- Main body of a robot's wrist. It holds two bevel gear pairs in grease and one side of a swivelling head.
- Datum: the bend axis (y) crossing the roll axis (x, forward).
- Root: a 104 mm disc at x −314, with four M6 threads at y ±42.7, z ±17.2 and a 6 mm pin at y 0, z +42. The forearm there is 116 mm across.
- Roll-axis bearings: 21 × 5 mm at x −278.5, 16 × 5 mm at x −218.5.
- Cross-shaft units: 28 mm spigots at x −249 and −189, seated at y −29.
- Head: 86 mm barrel from y −24 to +35, turning ±130°; 42 × 7 mm bearing behind y −25. It goes in from +y.
- Side castings close it at y ±36; belts run outside −y. Their two idlers are held by M4 screws at x −113, z −22 and x −81, z −17.5.
- Zeroing gauge: an M6 cartridge, screwed in from −y at x −37, z 0 and seated at y −34. Its pin feels a notch in the barrel's end.
- A long key must reach screws behind the root, at z −47.
- Loads at root: 40 N m bending, 43 N m twist.
- Spatter, dust; 1,000 a year.

The head must enter sideways, so the body has only one prong. Ahead of x −78 everything above y −25 is cut away, and the side casting forms the second prong. The remaining prong is 11 mm thick and holds the 42 mm bearing.

Behind it lie three rooms, open toward +y. The first two hold the gears, each with its own grease port. The 17 mm web between them carries the small bearing. The windows are 60 mm high and the rooms 72 mm, so the grease has room but the shape is undercut. A sand core forms it, where a steel core couldn't be drawn.

A356 keeps weight off the end of the arm. The outside is drafted 1.5° from y = 0, the root end 1.2°. Machined faces have 2.3 to 3.5 mm of stock, but the prong's inner face only 1.5 mm.

An 11 mm groove along the underside guides the key, and a thread at the root takes a plug. Scoops in the prong let the head's nose pass at the ends of its travel.

The model, in build123d:

```python
"""Wrist fork."""

import math
from bisect import bisect
from functools import cache
from itertools import accumulate
from typing import NamedTuple
from build123d import *

STOCK = 2.5  # machining stock on castings
DRAFT, END_DRAFT = 1.5, 1.2
END_STOCK = 3.5  # at the parting, on ends that are drafted
LEAD_IN = 0.5
PRESS = 0.01
PITCH = {3: 0.5, 4: 0.7, 5: 0.8, 6: 1, 8: 1.25, 10: 1.5, 12: 1.75, 14: 1.5, 16: 1, 17: 1, 18: 1, 23: 1, 30: 1.5}
CLEAR = {3: 3.4, 4: 4.5, 5: 5.5, 6: 6.6, 8: 9, 10: 11, 16: 18}
CENTRE = ((0, 0),)


class Cut(NamedTuple):
    """A machined feature. It is cut from `side`, starts at `level` on that axis and stands at the points `at` on the other two."""
    kind: str  # face, pocket, round, spot (a round that is drilled flat), seat (a round that fits), bore (a deep seat, drilled flat and reamed), spigot, drill, tap, ream or notch
    side: str
    level: float
    at: tuple
    size: object  # a diameter; width, height and corner radius; or a notch's length and direction
    depth: float = 0
    over: float = 0  # metal that stands above the level
    core: float = 0  # diameter that is open already
    island: float = 0  # diameter that is left standing


def bearing_seat(name):
    _, outside, width = BEARINGS[name]
    return outside - PRESS, width


def circle(diameter, count, start=0, about=(0, 0)):
    """Points evenly spaced on a bolt circle."""
    return tuple(radial(diameter / 2, start + 360 * k / count, about) for k in range(count))


def radial(radius, angle, about=(0, 0)):
    return about[0] + radius * math.cos(math.radians(angle)), about[1] + radius * math.sin(math.radians(angle))


def grid(width, height, about=(0, 0)):
    """The corners of a rectangle, or the two ends of a line."""
    return tuple(dict.fromkeys((about[0] + i * width / 2, about[1] + j * height / 2) for i, j in ((-1, -1), (1, -1), (1, 1), (-1, 1))))


BEARINGS = {"688": (8, 16, 5), "698": (8, 19, 6), "6801": (12, 21, 5), "6901": (12, 24, 6), "6903": (17, 30, 7), "6804": (20, 32, 7), "6806": (30, 42, 7)}  # all 2RS
BEVEL_BACK = 20
SHIM, SHIM_COLLAR = 0.5, 5  # behind the bevels, picked to set their mesh
GAUGE_REACH = 10
ARM_D = 116
ROOT_CIRCLE = 94
FORK_ROOT, FORK_SEAM, FORK_SIDE, FORK_GAP, CROTCH = -317, -297, 36, -25, -78
FORK_ROWS = [(FORK_ROOT - 4, -58, 58, -58, 58, (2, 2)), (FORK_SEAM, -58, 58, -59, 58, (2, 2.1)), (-255, -56, 56, -64, 58, (2.4, 3)),
             (-190, -52, 52, -64, 57, (3.2, 4)), (-100, -47, 47, -64, 55, (5.5, 5)), (-10, -43, 43, -64, 54, (7, 6)), (43, -43, 43, -64, 54, (7, 6))]
FORK_ROOMS = ((-271, -228), (-211, -166), (-158, -92))  # the first two hold the bevels and their grease
FORK_ROOM_HEIGHT, FORK_WINDOW, GREASE_PORTS, GREASE_PORT_Z = 72, 60, ((-249, 19), (-176, 19)), -48
SCOOP_Y, SCOOP = -31, [(-8, 45), (-26, 37), (-42, 20, 3), (-66, 40, 3), (-66, 60), (-8, 60)]
FORK_SCREWS = tuple(radial(46, a) for a in (22, 158, 202, 338))
CHEEK_SCREWS = (*grid(0, 74, (-88, 0)), *grid(0, 76, (-115, 0)), *grid(0, 78, (-190, 0)), *grid(0, 72, (-280, 0)))
COVER_SCREWS = (*grid(0, 72, (-14, 0)), *grid(0, 80, (-150, 0)), *grid(0, 80, (-276, 0)))
BEND_CROSS_X, TURN_CROSS_X = -249, -189
CROSS_SHAFTS = ((BEND_CROSS_X, 0), (TURN_CROSS_X, 0))
CARTRIDGE_D, CARTRIDGE_FLANGE, CARTRIDGE_CIRCLE, CARTRIDGE_SEAT = 28, 52, 44, -29
IDLERS = ((-110, -22), (-78, -17.5))
IDLER_THROW = 3
WRIST_FLANGE_D = 104
FORK_DOWEL, FORK_DOWEL_AT = (6, 16), (0, 42)  # clocks the fork to the disc at its root
ROOT_KEY_Z, ROOT_KEY_WAY, ROOT_KEY_PLUG = -ROOT_CIRCLE / 2, 11, 10
BARREL_FROM = -24
BEND_GAUGE_AT = (-37, 0)


def on(side, level=0, at=(0, 0), turn=0):
    """The place at `level` on an axis, with z pointing out of that side; `at` lies on the other two axes."""
    k = "XYZ".index(side[1])
    origin, normal = list(at), [0, 0, 0]
    origin.insert(k, level)
    normal[k] = int(side[0] + "1")
    return Plane(origin, x_dir=(0, 1, 0) if k == 0 else (1, 0, 0), z_dir=normal).location * Rot(0, 0, turn)


def mouths(cut, lift=0):
    """The places of a feature's holes, `lift` above their mouths."""
    return [on(cut.side, cut.level, at) * Pos(0, 0, lift) for at in cut.at]


def holes(frame, cut, lift=0):
    return [frame * place for place in mouths(cut, lift)]


def outline(corners):
    """A polygon; a third number rounds that corner."""
    with BuildSketch() as sketch:
        area = sum(a[0] * b[1] - a[1] * b[0] for a, b in zip(corners, [*corners[1:], corners[0]]))
        Polygon(*[c[:2] for c in (corners if area > 0 else corners[::-1])], align=None)
        for x, y, radius in (c for c in corners if len(c) > 2):
            fillet(sketch.vertices().sort_by_distance((x, y, 0))[0], radius)
    return sketch.sketch


def oblong(width, height, radius=0):
    with BuildSketch() as sketch:
        if 2 * radius >= min(width, height):
            SlotOverall(max(width, height), min(width, height), rotation=90 * (height > width))
        elif radius:
            RectangleRounded(width, height, radius)
        else:
            Rectangle(width, height)
    return sketch.sketch


def revolved(profile, place=Location(), mode=Mode.ADD):
    """Revolves corners given as diameter, height and perhaps a radius."""
    section = place * Plane.XZ.location * outline([(c[0] / 2, *c[1:]) for c in profile])
    return revolve(section.faces(), Axis.Z.located(place), mode=mode)


def disc(diameter, start, end, place=Location(), bore=0, mode=Mode.ADD):
    return revolved([(bore, start), (diameter, start), (diameter, end), (bore, end)], place, mode)


def pad(place, size, height, draft=0, mode=Mode.ADD):
    """Extrudes a rectangle of width, height and corner radius."""
    return extrude(place * oblong(*size), height, taper=draft, mode=mode)


def drilled_depth(cut):
    """How deep the drill's full diameter goes."""
    return cut.depth + (2.5 * PITCH[cut.size] if cut.kind == "tap" else {"ream": 1, "bore": SHIM}.get(cut.kind, 0))


def drill_size(cut):
    if cut.kind == "tap":
        return round(cut.size - PITCH[cut.size] + 0.01, 1)
    return round(cut.size) - (0.2 if cut.size <= 13 else 0.5) if cut.kind in ("ream", "bore") else cut.size


def cutter(cut):
    """What one hole, seat, pocket or facing cut takes away, below z = 0."""
    d, top, floor = cut.size, cut.over, -cut.depth
    with BuildPart() as room:
        if cut.kind in ("face", "pocket"):
            pad(Pos(0, 0, floor), d, top - floor)
        elif cut.kind == "notch":
            along = Rot(0, 0, d[1])
            extrude(along * Plane.YZ.location * outline([(-cut.depth, 0), (0, floor), (cut.depth, 0)]), d[0] / 2, both=True)
            for end in grid(d[0], 0):
                revolved([(0, floor), (2 * cut.depth, 0), (0, 0)], along * Pos(end) * Rot(0, 0, 90))
        elif cut.kind in ("round", "spot"):
            disc(d, floor, top, bore=cut.island)
        elif cut.kind == "bore":  # a shim fills the end that the reamer leaves
            revolved([(0, -drilled_depth(cut)), (drill_size(cut), -drilled_depth(cut)), (drill_size(cut), floor), (d, floor), (d, top), (0, top)])
        elif cut.kind == "seat":
            revolved([(0, floor), (d, floor), (d, -LEAD_IN), (d + 2 * LEAD_IN, 0), (0, 0)])
        elif cut.kind == "spigot":
            revolved([(cut.island, floor), (d, floor), (d, 0), (cut.island - 2 * LEAD_IN, 0), (cut.island, -LEAD_IN)])
        else:
            core, end = drill_size(cut), -drilled_depth(cut)
            pilot = [(core, end), (core, floor)] if core < d else []
            revolved([(0, end - core / 2 * math.tan(math.radians(20))), *pilot, (d, floor), (d, top), (0, top)])
    return room.part


def machine(cuts, tilt=(0, 0, 0)):
    """Makes the cuts on a piece that is turned by `tilt` for them."""
    for cut in cuts.values():
        tool = cutter(cut)
        with Locations(*holes(Rot(*tilt).inverse(), cut)):
            add(tool, mode=Mode.SUBTRACT)


def section(x, z0, z1, y0, y1, left, right, parting):
    """An outline across x, widest at the parting and drafted from there. Fullness 2 is an ellipse, 6 nearly square."""
    z, half, edges = (z0 + z1) / 2, (z1 - z0) / 2, []
    for high, power in ((y1 - parting, left), (y0 - parting, right)):
        lean = min(math.tan(math.radians(DRAFT)) * abs(high), 0.6 * half)
        turns = [k * math.pi / 400 for k in range(401)]
        rise = [abs(math.sin(t)) ** (2 / power) if 0 < k < 400 else 0 for k, t in enumerate(turns)]
        fine = [Vector(x, parting + high * r, z + (half - lean * r) * math.copysign(abs(math.cos(t)) ** (2 / power), math.cos(t))) for t, r in zip(turns, rise)]
        run = [0, *accumulate((b - a).length for a, b in zip(fine, fine[1:]))]
        spots = [(bisect(run, s := run[-1] * k / 16) - 1, s) for k in range(1, 16)]
        points = [fine[0], *(fine[i] + (fine[i + 1] - fine[i]) * ((s - run[i]) / (run[i + 1] - run[i])) for i, s in spots), fine[-1]]
        ways = [Vector(0, way * high, -lean).normalized() * (run[-1] / 16) for way in (1, -1)]
        edges.append(Edge.make_spline(points, ways, parameters=list(range(17)), scale=False))
    return Wire(edges)


def closing(row, depth, barrel, parting, domed=False):
    """Rows that close an end over `depth`: as a barrel about y, its -y side perhaps domed, or flat with a round edge."""
    x, z0, z1, y0, y1, *fullness = row
    z, rows = (z0 + z1) / 2, []
    for f in (0.12, 0.2, 0.3, 0.4, 0.5, 0.6, 0.7, 0.8, 0.87, 0.93, 0.97, 0.99, 1):
        fz, fy, edge = (f, 1 - (1 - f) ** 4 * 1.1, 0) if barrel else (1, 1, abs(depth) * (1 - f))
        rows.append((x + depth * (1 - math.sqrt(1 - f * f)), z + (z0 - z) * fz + edge, z + (z1 - z) * fz - edge,
                     parting + (y0 - parting) * (f ** 0.65 if domed else fy) + edge, parting + (y1 - parting) * fy - edge, *fullness))
    return rows


def evened(rows):
    """Rows at even steps, on curves that pass through the given ones without overshooting."""
    steps = [math.hypot(b[0] - a[0], max(abs(v - u) for u, v in zip(a[1:5], b[1:5]))) for a, b in zip(rows, rows[1:])]
    rates = [[(v - u) / h for u, v in zip(a, b)] for a, b, h in zip(rows, rows[1:], steps)]
    slopes = [rates[0], *([2 * p * q / (p + q) if p * q > 0 else 0 for p, q in zip(a, b)] for a, b in zip(rates, rates[1:])), rates[-1]]
    out, count = [], min(max(round(sum(steps) / 12), 14), 44)
    for i in range(count):
        s, k = i * sum(steps) / (count - 1), 0
        while k < len(steps) - 1 and s > steps[k]:
            s, k = s - steps[k], k + 1
        t, h = s / steps[k], steps[k]
        out.append([(1 + 2 * t) * (1 - t) ** 2 * a + t * (1 - t) ** 2 * h * p + t * t * (3 - 2 * t) * b + t * t * (t - 1) * h * q
                    for a, b, p, q in zip(rows[k], rows[k + 1], slopes[k], slopes[k + 1])])
    return out


def lofted(rows, parting=0, wall=0, start=0, end=0, barrel=True, domed=False):
    """A smooth solid along x through rows, `wall` inside them; start and end close it over those depths."""
    rows = [(x, z0 + wall, z1 - wall, y0 + wall, y1 - wall, *(n if isinstance(n, tuple) else (n, n))) for x, z0, z1, y0, y1, n in rows]
    first = closing((rows[0][0] + wall, *rows[0][1:]), start, barrel, parting, domed) if start else rows[:1]
    last = closing((rows[-1][0] - wall, *rows[-1][1:]), -end, barrel, parting)[::-1] if end else rows[-1:]
    return Solid.make_loft([section(*row, parting) for row in evened([*first, *rows[1:-1], *last])])


def draft_ends(axis, start, end):
    """Trims a body on x or z to two ends that lean in both ways from a parting at y = 0."""
    reach = 200
    lean = reach * math.tan(math.radians(END_DRAFT))
    corners = [(start, 0), (start + lean, -reach), (end - lean, -reach), (end, 0), (end - lean, reach), (start + lean, reach)]
    extrude((Plane.XY if axis == "X" else Plane.ZY) * outline(corners), reach, both=True, mode=Mode.INTERSECT)


def gauge_seat(side, notched, at, size, over):
    """The cuts that take a gauge cartridge whose pin feels a face at the level `notched`."""
    level = notched + int(side[0] + "1") * GAUGE_REACH
    return {"gauge seat": Cut("round", side, level, (at,), size, over=over), "gauge thread": Cut("tap", side, level, (at,), 6, GAUGE_REACH + 1)}


@cache
def wrist_skin(wall=0):
    """Fork, cheek and cover are cut from this one body."""
    return lofted(FORK_ROWS, wall=wall, end=FORK_ROWS[-1][0] - wall)


TUBE_SHOULDER_X, ROD_SHOULDER_X = (x - BEVEL_BACK + SHIM - SHIM_COLLAR for x in (BEND_CROSS_X, TURN_CROSS_X))  # the bearings of tube and rod stop here
TUBE_BEARING_X, LOCK_RING_X = TUBE_SHOULDER_X - BEARINGS["6801"][2], ROD_SHOULDER_X - BEARINGS["688"][2]
IDLER_SCREWS = tuple((x - IDLER_THROW, z) for x, z in IDLERS)
FORK_CUTS = {
    "cheek face": Cut("pocket", "+Y", FORK_SIDE, ((FORK_SEAM + 125, 0),), (250, 124, 10), over=26),
    "cheek threads": Cut("tap", "+Y", FORK_SIDE, CHEEK_SCREWS, 5, 11),
    "cheek dowels": Cut("ream", "+Y", FORK_SIDE, grid(0, 52, (-85, 0)), 4, 6),
    "trunnion face": Cut("round", "+Y", FORK_GAP, CENTRE, 96, over=STOCK + 1),
    "trunnion hole": Cut("round", "+Y", FORK_GAP, CENTRE, 38, 15),
    "trunnion bearing seat": Cut("seat", "+Y", FORK_GAP, CENTRE, *bearing_seat("6806")),
    "cover face": Cut("pocket", "-Y", -FORK_SIDE, ((FORK_SEAM + 176, 0),), (352, 124, 10), over=26),
    "cartridge recesses": Cut("round", "-Y", -FORK_SIDE, CROSS_SHAFTS, CARTRIDGE_FLANGE + 1, FORK_SIDE + CARTRIDGE_SEAT),
    "cartridge seats": Cut("seat", "-Y", CARTRIDGE_SEAT, CROSS_SHAFTS, CARTRIDGE_D, 12),
    "cartridge threads": Cut("tap", "-Y", CARTRIDGE_SEAT, tuple(p for at in CROSS_SHAFTS for p in circle(CARTRIDGE_CIRCLE, 4, 45, at)), 3, 10),
    "cover threads": Cut("tap", "-Y", -FORK_SIDE, COVER_SCREWS, 4, 13),
    "idler threads": Cut("tap", "-Y", -FORK_SIDE, IDLER_SCREWS, 4, 12.5),
    **gauge_seat("-Y", BARREL_FROM, BEND_GAUGE_AT, 16, 3),
    "root face": Cut("face", "-X", FORK_ROOT, CENTRE, (ARM_D + 4, ARM_D + 4), over=END_STOCK + 1),
    "flange seat": Cut("seat", "-X", FORK_ROOT, CENTRE, WRIST_FLANGE_D, 3),
    "flange holes": Cut("drill", "-X", FORK_ROOT + 3, FORK_SCREWS, CLEAR[6], 18),
    "flange dowel": Cut("ream", "-X", FORK_ROOT + 3, (FORK_DOWEL_AT,), FORK_DOWEL[0], FORK_DOWEL[1] / 2 + 1),
    "key way thread": Cut("tap", "-X", FORK_ROOT + 3, ((0, ROOT_KEY_Z),), ROOT_KEY_PLUG, FORK_SEAM - FORK_ROOT),
    "tube hole": Cut("drill", "-X", FORK_ROOT + 3, CENTRE, 18.5, 48),
    "spacer room": Cut("round", "-X", FORK_ROOT + 3, CENTRE, 22.5, TUBE_BEARING_X - FORK_ROOT - 4),
    "tube bearing seat": Cut("seat", "-X", TUBE_BEARING_X - 1, CENTRE, bearing_seat("6801")[0], BEARINGS["6801"][2] + 1),
    "lock ring thread": Cut("tap", "-X", FORK_ROOMS[0][1], CENTRE, 18, 7.5, over=1),
    "rod hole": Cut("drill", "-X", LOCK_RING_X, CENTRE, 13.5, 10),
    "rod bearing seat": Cut("bore", "-X", LOCK_RING_X, CENTRE, *bearing_seat("688")),
    "grease port seats": Cut("round", "-Z", GREASE_PORT_Z, GREASE_PORTS, 17, over=8),
    "grease ports": Cut("tap", "-Z", GREASE_PORT_Z, GREASE_PORTS, 14, 19),
    "key groove": Cut("pocket", "-Z", ROOT_KEY_Z + ROOT_KEY_WAY / 2, (((FORK_SEAM + CROTCH) / 2 + 3, 0),), (CROTCH - FORK_SEAM + 6, ROOT_KEY_WAY, 4), over=17),
}


@cache
def fork_skin():
    side = FORK_SIDE + STOCK
    with BuildPart() as fork:
        add(wrist_skin())
        draft_ends("X", FORK_ROOT - END_STOCK, 60)
        for corners in ([(FORK_SEAM + 1, 80), (FORK_SEAM + 3, side, 2), (CROTCH - 1, side), (CROTCH + 1, FORK_GAP + STOCK - 1, 14), (60, FORK_GAP + STOCK - 1), (60, 80)],
                        [(FORK_SEAM + 1, -80), (FORK_SEAM + 3, -side, 2), (60, -side), (60, -80)]):
            extrude(outline(corners), 70, both=True, mode=Mode.SUBTRACT)
        for way in (1, -1):
            extrude(on("+Y", SCOOP_Y) * outline([(x, way * z, *r) for x, z, *r in SCOOP]), 12, taper=-2, mode=Mode.SUBTRACT)
    return fork.part


@cache
def fork_rooms():
    """A room for each bevel pair and a dry one, open toward the cheek."""
    rooms = []
    for rear, front in FORK_ROOMS:
        with BuildPart() as room:
            at = ((rear + front) / 2, 0)
            pad(on("+Y", -21, at), (front - rear, FORK_ROOM_HEIGHT, 10), 42)
            fillet(room.edges().group_by(Axis.Y)[0] + room.edges().group_by(Axis.Y)[-1], 5)
            pad(on("+Y", 10, at), (front - rear - 4, FORK_WINDOW, 8), 34)
        rooms.append(room.part)
    return rooms


with BuildPart() as fork:
    add(fork_skin())
    add(fork_rooms(), mode=Mode.SUBTRACT)
    machine(FORK_CUTS)

result = fork.part
```
